Growers open a seed meter to change its seed roller or empty it. This part closes the meter's open side. Datum: the middle of the seed outlet, at the meter's foot.

- Meter housing: moulded walls 40.6 mm deep on a back plate. At the plate they run from 67 mm behind the datum to 68 ahead and 95 up, with upper corners of 12 and 40 mm radius. They lean in by 0.5 degrees toward the open side.
- Threaded inserts, M4, lie 48 behind and 24 up, and 52 ahead and 56 up. Thumb screws, 10 mm long, go in by hand.
- A latch, wider than the meter, presses down on a toe of the back plate, 10 mm high and reaching 105 mm behind. This side needs the same hold.
- The roller is 40 mm wide and must not rub.
- Dust, rain and shade; 300 a year.

Nothing here needs depth: the housing has the walls, and the lid only covers them. It can be a flat sheet, so it is laser-cut, and 300 a year don't have to pay for a mould.

The outline follows the foot of the housing's walls and the toe of its back plate. The latch then presses on both sides of the meter and can't tilt it. The housing's walls have leaned in by 40.6 x tan 0.5° = 0.35 mm at the rim, so the lid overlaps them slightly all round.

At 3 mm it matches the back plate and leaves 7 mm of each thumb screw for the insert. The two holes are 4.5 mm, loose enough to find by hand. The lid rests on the rim, 40.6 mm from the back plate, so the 40 mm roller keeps 0.6 mm of play.

ABS is tough. Its laser-cut edges melt a little, and the fumes must be drawn off. It weathers less well than some plastics, but it works in shade and is cheap to replace.

CAD program (CadQuery, mm):

```python
"""Meter lid."""

import cadquery as cq

METER_H = 95
METER_SPAN = (-67, 68)
METER_WALL = 3
METER_SCREWS = [(-48, 24), (52, 56)]
METER_TOE = -105
METER_TOE_H = 10
THUMB_D = 4


def meter_plate(t):
    """The meter's side, about the middle of the seed outlet, with the toe that the latch presses."""
    x0, x1 = METER_SPAN
    plate = (
        cq.Workplane("XY")
        .polyline([(METER_TOE, 0), (x1, 0), (x1, METER_H), (x0, METER_H), (x0, METER_TOE_H), (METER_TOE, METER_TOE_H)])
        .close()
        .extrude(t)
    )
    for x, y, r in [(x1, METER_H, 40), (x0, METER_H, 12), (x0, METER_TOE_H, 2), (METER_TOE, METER_TOE_H, 4)]:
        plate = plate.edges(cq.selectors.NearestToPointSelector((x, y, t / 2))).fillet(r)
    return plate


t = METER_WALL

result = (
    meter_plate(t)
    .faces(">Z")
    .workplane(origin=(0, 0, 0))
    .pushPoints(METER_SCREWS)
    .hole(THUMB_D + 0.5)
)
```
